A drone's landing legs are round tubes that splay outward from its bottom plate. This part joins one leg to the plate.

The datum is where the leg's axis meets the plate's underside, with y outboard.
- Plate: 2.5 mm thick, with 3.4 mm holes at x ±17.5, y -12 and x ±17.5, y +9. Both sides can be reached.
- Leg: 20 mm across, 1 mm wall, leaning outward by 22°. Its upper end is 12 mm from the datum along the axis.
- A hard landing pushes up with 128 N at the skid, 484 mm down the leg.
- In flight the tank, the batteries and the landing gear hang from the four legs, about 17 kg when full. A front leg is pulled down with about 50 N, and with 100 N in a 2 g pull-up.
- A bent leg must be replaceable with hand tools and without drilling.
- Mud, rinsing, chemical mist.
- Need: 1,200 a year.

The landing load stands 484 x sin 22° = 181 mm outboard, so the socket is levered off the plate at its inboard edge. Tipping about the flange's outer edge, each inboard screw sees about 320 N, which M3 holds easily.

I mill it from 6061 in three settings: flange, boss and back. The flange is 42 x 36 x 4 mm. A pedestal 27 mm wide fills the wedge between the level flange and the leaning boss, so there is no thin neck at the bend.

The boss is 25 mm across. Its 20.1 mm bore holds 30 mm of the leg, one and a half diameters, and its floor sets the leg's height.

A 1.5 mm slit and one M3 screw through a 10 mm lug on the inboard side pinch the tube. Friction holds it, so the leg needs no hole here and slides out when the screw is loosened. At 1 N m the screw pulls with 1 / (0.2 x 0.003) = 1,670 N. If half of that goes into bending the boss, 835 N still presses on each side of the tube, and at a friction of 0.15 the grip is 2 x 0.15 x 835 = 250 N, against the 100 N that pulls in flight. The slit is cut by an 80 mm saw centred 27 mm inboard of the leg's axis and 61 mm down it. That leaves 19 mm for the arbor's collar, reaches 10 mm past the screw and stays 1.8 mm off the far wall. A 50 mm saw centred under the screw would reach as far from only 5.5 mm below the boss's end, but the 13 mm bore of such a saw already takes 6.5 mm, so the arbor would run into the boss.

CAD program (CadQuery, mm):

```python
"""Leg socket. Hangs under the bottom plate, y outboard."""

import math

import cadquery as cq

CLEAR = {3: 3.4, 4: 4.5, 5: 5.5}
LEAD_IN = 0.5
LEG_BORE = 20.1
SPLAY = 22
FLANGE, FLANGE_T = (42, 36), 4
FLANGE_BOLTS = [(x, y) for x in (-17.5, 17.5) for y in (-12, 9)]
PEDESTAL_W, PEDESTAL, LEG_SEAT, LEG_BOSS, LEG_BOSS_D = 27, 14, 12, 42, 25  # along the leg from the plate
PINCH_W, PINCH_OUT, PINCH_AT, PINCH_BLEND = 10, 21.5, (17.5, 35), 4.2
PINCH_SLIT, SAW_D, SAW_AT = 1.5, 80, (27, 61)  # the slit follows its saw, whose arbor passes below the boss


def splayed(piece):
    """A piece drawn along z, turned to the leg's splay."""
    return piece.rotate((0, 0, 0), (1, 0, 0), SPLAY)


def pedestal_z(y):
    """The height of the pedestal's sloping underside at y."""
    a = math.radians(SPLAY)
    return y * math.tan(a) - PEDESTAL / math.cos(a)


r, half = LEG_BORE / 2, FLANGE[1] / 2

pedestal = (
    cq.Workplane("YZ")
    .polyline([(-half, 0), (-half, pedestal_z(-half)), (half, pedestal_z(half)), (half, 0)])
    .close()
    .extrude(PEDESTAL_W / 2, both=True)
)

flange = (
    cq.Workplane("XY")
    .rect(*FLANGE)
    .extrude(-FLANGE_T)
    .edges("|Z")
    .fillet(3.5)
    .faces(">Z")
    .workplane(origin=(0, 0, 0))
    .pushPoints(FLANGE_BOLTS)
    .hole(CLEAR[3])
)

boss = (
    cq.Workplane("XY", origin=(0, 0, -PEDESTAL))
    .circle(LEG_BOSS_D / 2)
    .extrude(PEDESTAL - LEG_BOSS)
    .union(
        cq.Workplane("XY", origin=(0, 0, -PEDESTAL))
        .center(0, -PINCH_OUT / 2)
        .rect(PINCH_W, PINCH_OUT)
        .extrude(PEDESTAL - LEG_BOSS)
    )
    .edges("|Z")
    .filter(lambda e: -PINCH_OUT + 1 < e.Center().y < -1)
    .fillet(PINCH_BLEND)
)

bore = (
    cq.Workplane("XZ")
    .polyline([(0, -LEG_SEAT), (r, -LEG_SEAT), (r, LEAD_IN - LEG_BOSS), (r + LEAD_IN, -LEG_BOSS), (0, -LEG_BOSS)])
    .close()
    .revolve(360, (0, 0, 0), (0, 1, 0))
)
slit = (
    cq.Workplane("YZ")
    .moveTo(-SAW_AT[0], -SAW_AT[1])
    .circle(SAW_D / 2)
    .extrude(PINCH_SLIT / 2, both=True)
)
pinch = (
    cq.Workplane("YZ")
    .moveTo(-PINCH_AT[0], -PINCH_AT[1])
    .circle(CLEAR[3] / 2)
    .extrude(PINCH_W, both=True)
)

result = (
    pedestal.union(flange)
    .union(splayed(boss))
    .cut(splayed(bore))
    .cut(splayed(slit))
    .cut(splayed(pinch))
)
```
